This lid closes the top of an analyser over a cartridge. Distances in mm from the hinge axis; x from the lid's middle.

- Two fixed 4 mm pins reach inward to x ±75.
- The recess is 161.4 wide and ends 15 behind the axis. Its seat, a strip at the front from 156 ahead on, lies 0.5 above the axis. Behind the seat the floor lies 4.5 below, over the full width, and stops 1.6 ahead of the axis.
- The surrounding surface stands 8 above the axis at 160 ahead, 16 at 86 ahead and 5 at 16 behind; its front face slopes from the first of these to 7 below at 169 ahead. The lid continues both.
- It stands open at 90°, against a wall face 1.6 ahead of the axis and 4.5 to 14 below it.
- The cartridge's handle, 81 ahead, tops out 4 above the axis and may rise 2 at most. Springs push the cartridge up with 1.9 N, less than it weighs. Nothing latches the lid. A key at x -35, 49 ahead, reaches 9 above.
- A 6 x 3 magnet, at x 64 and 118 ahead, works a switch whose top is 7 below the axis.
- Open, it takes a 30 N knock at its front edge.
- 300 a year.

Hinge, stop, magnet seat and a curved visible skin in one piece call for injection moulding. ABS takes paint. The skin is 2.5 mm thick and 160 mm wide, with 0.7 mm of gap each side.

Lugs near both sides carry 4.2 mm holes for the pins. Behind the axis a tail swings down as the lid opens, until its 2.8 mm lip meets the wall at 90°. The knock acts 164 mm from the axis and the lip only about 12 mm: 30 x 164 / 12 is roughly 400 N. The lugs therefore run on to the lip as heels, and deepened rims carry the lugs forward. Stress there comes close to what ABS bears, so a knock test must confirm it.

A hollow bar hangs 1 mm above the handle. Without a latch it bears on a rising cartridge only with the lid's weight, about 0.9 N there. That is enough, as the cartridge outweighs the springs under it and stays down by itself. A guard surrounds the key. A boss holds the magnet 3.5 mm below the axis, close over the switch. Two pads at the front set the closed height.

The part in CadQuery (millimetres):

```python
"""Lid, drawn closed in its place in the analyser. The origin is the middle of the case's front edge, at bench height; Y runs to the back, Z up.
The hinge axis lies at y 366, z 363, and the lid's middle at x 18."""

import cadquery as cq

SIDES = (-1, 1)
WIDTH = 362
HALF = WIDTH / 2
TOP_Z = 356
WORK_X = 18  # the middle of lid and cartridge, right of the case's middle
PLASTIC_WALL = 2.5
DRAFT = 1.2
HOOD_FRONT, HOOD_REAR = 197, 390
CROWN = [(206, 371), (280, 379), (382, 368)]
LID_W, LID_Z, LID_GAP = 160, 363.5, 0.7
WELL_Z, WELL_FRONT = TOP_Z + PLASTIC_WALL, 210
LID_AXIS = (366, 363)
LID_KNUCKLE = 4
LID_TAIL = 379.5
LID_LIP = 2.8
LID_PIN = (4, 20)
LID_HEEL = 2
LID_UNDER = LID_Z + LID_GAP
LID_MAGNET = (82, 248)
CARRIAGE = (0, 200, 0)
BUFFER_Y = 64
TROUGHS = [(-18, 13), (12, 7), (21, 7)]  # only the last pair's first number counts here: it helps to place the cartridge
TIPS = (WORK_X, CARRIAGE[1] + BUFFER_Y + TROUGHS[-1][0], 120)
HANDLE_Z = 247
KEY_AT = (-35, 32)


def pm(half, middle=0):
    return middle - half, middle + half


def drafted(u, v, start, end, draft=DRAFT, r=0):
    """Extrudes a rectangle over the spans u and v along Z from start to end, narrowing by the draft; r rounds its corners."""
    sketch = cq.Sketch().rect(u[1] - u[0], v[1] - v[0])
    if r:
        sketch = sketch.vertices().fillet(r)
    middle = ((u[0] + u[1]) / 2, (v[0] + v[1]) / 2, start)
    return cq.Workplane("XY", origin=middle).placeSketch(sketch).extrude(end - start, taper=draft)


def hood_body(wall):
    """The hood's section, run straight across the case."""
    (front, brow), (y, crown), (rear, tail) = CROWN
    body = (
        cq.Workplane("YZ", origin=(-HALF, 0, 0))
        .moveTo(front + 0.6 * wall, brow - wall)
        .threePointArc((y, crown - wall), (rear - 0.6 * wall, tail - wall))
        .lineTo(HOOD_REAR - 1.2 * wall, TOP_Z)
        .lineTo(HOOD_FRONT + 1.2 * wall, TOP_Z)
        .close()
        .extrude(WIDTH)
    )
    if not wall:
        body = body.edges("|X and (not <Z)").fillet(5)
    return body


def lid_body(wall):
    return hood_body(wall).intersect(
        drafted(pm(LID_W / 2 - wall, WORK_X), (0, LID_TAIL - wall), LID_UNDER, 400)
    )


def lid_moulding():
    half, top = LID_W / 2, CROWN[1][1]
    key = (TIPS[0] + KEY_AT[0], TIPS[1] + KEY_AT[1])
    hinge, knuckle = LID_AXIS[0], LID_AXIS[1] - LID_KNUCKLE
    lug = pm(2.2, WORK_X + half - 2.5)

    hinge_side = (
        cq.Workplane("YZ", origin=(-HALF, 0, 0))
        .polyline([
            (hinge - 49, top),
            (hinge - 48, LID_UNDER + 0.5),
            (hinge - 10, knuckle),
            (hinge + LID_KNUCKLE, knuckle),
            (hinge + LID_KNUCKLE + 0.3, top),
        ])
        .close()
        .extrude(WIDTH)
        .edges(cq.selectors.NearestToPointSelector((0, hinge + LID_KNUCKLE, knuckle)))
        .fillet(LID_KNUCKLE - 0.1)
    )
    inside = (
        # hinge lugs, and the deepened rims that carry them
        drafted(lug, (hinge - 6, LID_TAIL), top - 6, WELL_Z, DRAFT / 2)
        .union(drafted(pm(1.3, WORK_X + half - 1.7), (hinge - 50, hinge), top - 2, WELL_Z, DRAFT / 2))
        .intersect(hinge_side)
        # heels of the lugs
        .union(drafted(lug, (hinge, LID_TAIL - 1), top - 6, LID_UNDER - LID_HEEL, DRAFT / 2))
        # rest pads
        .union(drafted(pm(1, WORK_X + half - 10), (WELL_FRONT - 6.5, WELL_FRONT - 1), top, LID_Z, DRAFT / 2))
        .mirror("YZ", (WORK_X, 0, 0), union=True)
        # lip of the tail
        .union(drafted(pm(half - 0.5, WORK_X), (LID_TAIL - 2.3, LID_TAIL - 0.3), LID_UNDER + 1, LID_UNDER - LID_LIP))
    )

    # bar over the cartridge's handle, guard round the key
    for (x, y), (long, wide), low in (
        (TIPS[:2], (42, 7), TIPS[2] + HANDLE_Z + 1),
        (key, (20, 15), LID_Z - 2),
    ):
        inside = inside.union(drafted(pm(long, x), pm(wide, y), top, low, DRAFT / 2, r=3))
        inside = inside.cut(drafted(pm(long - 1.6, x), pm(wide - 1.6, y), low, top, DRAFT / 2, r=1.5))

    low = WELL_Z + 1
    magnet = cq.Workplane("XY", origin=(*LID_MAGNET, low))
    boss = cq.Workplane("XY", origin=(*LID_MAGNET, top)).circle(10 / 2).extrude(low - top, taper=DRAFT)
    inside = (
        inside.union(boss)
        .cut(magnet.circle(5.5 / 2).extrude(top - low, taper=DRAFT))
        .cut(magnet.circle(6.2 / 2).extrude(3))
        .intersect(hood_body(1))
    )
    return lid_body(0).cut(lid_body(PLASTIC_WALL)).union(inside)


lid = lid_moulding()
for s in SIDES:
    pin = (
        cq.Workplane("YZ", origin=(WORK_X + s * (LID_W / 2 - 6), 0, 0))
        .moveTo(*LID_AXIS)
        .circle((LID_PIN[0] + 0.2) / 2)
        .extrude(s * HALF)
    )
    lid = lid.cut(pin)

result = lid
```
